Where a glider's outer wing plugs on, a 16 mm socket tube is potted between two walls. One wall is the spar's main web. Please design the other, rear wall. Two are needed a year, one for each side.

Datum: x from the wing's centre, y aft from the nose, z up from the wing core's underside.

- Main web: rear face at y = 681.5. Keep 17 mm clear between the walls for the socket and its resin.
- Spar caps: from y = 677.5 to 702.5. The lower one's top is at z = 3.8. The upper one's underside is at z = 27.6 at x = 370, 24.4 at x = 460, and level from there.
- A rib's face stands at x = 369.5, and the caps end at x = 516.5.

In a 4 g pull-up the socket brings in 500 N of shear at its peak, shared equally by both walls. The wall must also hold the resin while it is poured.

The clear width puts this wall's front face at y = 698.5, and the caps end at 702.5, so at most 4 mm is left for its thickness. I use 3 mm plywood, which keeps 1 mm of cap behind it for a glue fillet.

Its share of the load is 250 N. At the outer end it is 20.6 mm high, so the mean shear is 250 / (20.6 x 3) = 4 MPa, and nearly the same at mid-height, as the caps carry the bending. A lightening hole 9 mm high would raise it to 250 / (11.6 x 3) = 7 MPa, too near the 9 MPa or so that birch plywood bears, and holes would let the resin out, so the plate is plain.

It stands from cap to cap and is 146.9 mm long, which leaves a 0.15 mm bond line at the rib. The top edge follows the cap, with a shallow knee at x = 460. The profile is laser-cut from flat sheet, and the same plate turned round serves the other side.

The part in CadQuery (millimetres):

```python
"""Centre box plate, drawn flat: x is the brief's x, y is the brief's z, and z = 0 is the middle of the thickness, at the brief's y = 700."""

import cadquery as cq

GLUE = 0.15  # bond line
PLY = 3
FOIL = [(0, 2.8), (1.25, 4.85), (2.5, 5.9), (5, 7.3), (10, 9), (20, 10.75), (30, 11.2), (40, 10.9), (50, 9.95), (60, 8.45), (68, 6.8), (100, 0)]
EDGE_T = 1.5  # trailing edges are blunt
JOINT_X, JOINT_LE, TE_Y = 520, 618, 858
ROOT = (55, 576, 941)
CENTRE = [ROOT, (460, JOINT_LE, TE_Y), (JOINT_X, JOINT_LE, TE_Y)]
WALL, SKIN = 2.5, 3
SPAR_Y = 690
CAP_T = 0.8
SEAT_W = 28
SOCKET_L = 150
SPAR_START = PLY + 0.5  # from the joint
SPAR_END = JOINT_X - SPAR_START
SOCKET_RIB_X = SOCKET_L + 0.5 + PLY / 2  # from the joint


def between(rows, x):
    """The row at x, on the straight line between its neighbours."""
    a, b = next(pair for pair in zip(rows, rows[1:]) if pair[1][0] >= x)
    return [u + (v - u) * (x - a[0]) / (b[0] - a[0]) for u, v in zip(a, b)]


def room_row(x, le, te, seat=(SPAR_Y - SEAT_W / 2, SPAR_Y + SEAT_W / 2)):
    """The hollow at a station: x and the height of the spar's seat."""
    def ceiling(y):
        return EDGE_T + between(FOIL, 100 * (y - le) / (te - le))[1] * (te - le) / 100 - WALL
    return x, min(map(ceiling, seat))


CENTRE_ROOM = [room_row(*row) for row in CENTRE]


def seat_line(rooms, x0, x1, down=0):
    """Along the shell's seat for the upper spar cap."""
    return [(x, between(rooms, x)[1] - down) for x in (x0, *[row[0] for row in rooms if x0 < row[0] < x1], x1)]


def web_outline(rooms, x0, x1):
    foot = SKIN + CAP_T
    return [(x0, foot), (x1, foot), *seat_line(rooms, x0, x1, CAP_T)[::-1]]


BOX_END = SOCKET_RIB_X - PLY / 2 - GLUE  # from the joint
CENTRE_BOX = (CENTRE_ROOM, JOINT_X - BOX_END, SPAR_END)

# It stands from cap to cap, and with the web it boxes in a joiner socket
result = cq.Workplane("XY").polyline(web_outline(*CENTRE_BOX)).close().extrude(PLY / 2, both=True)
```
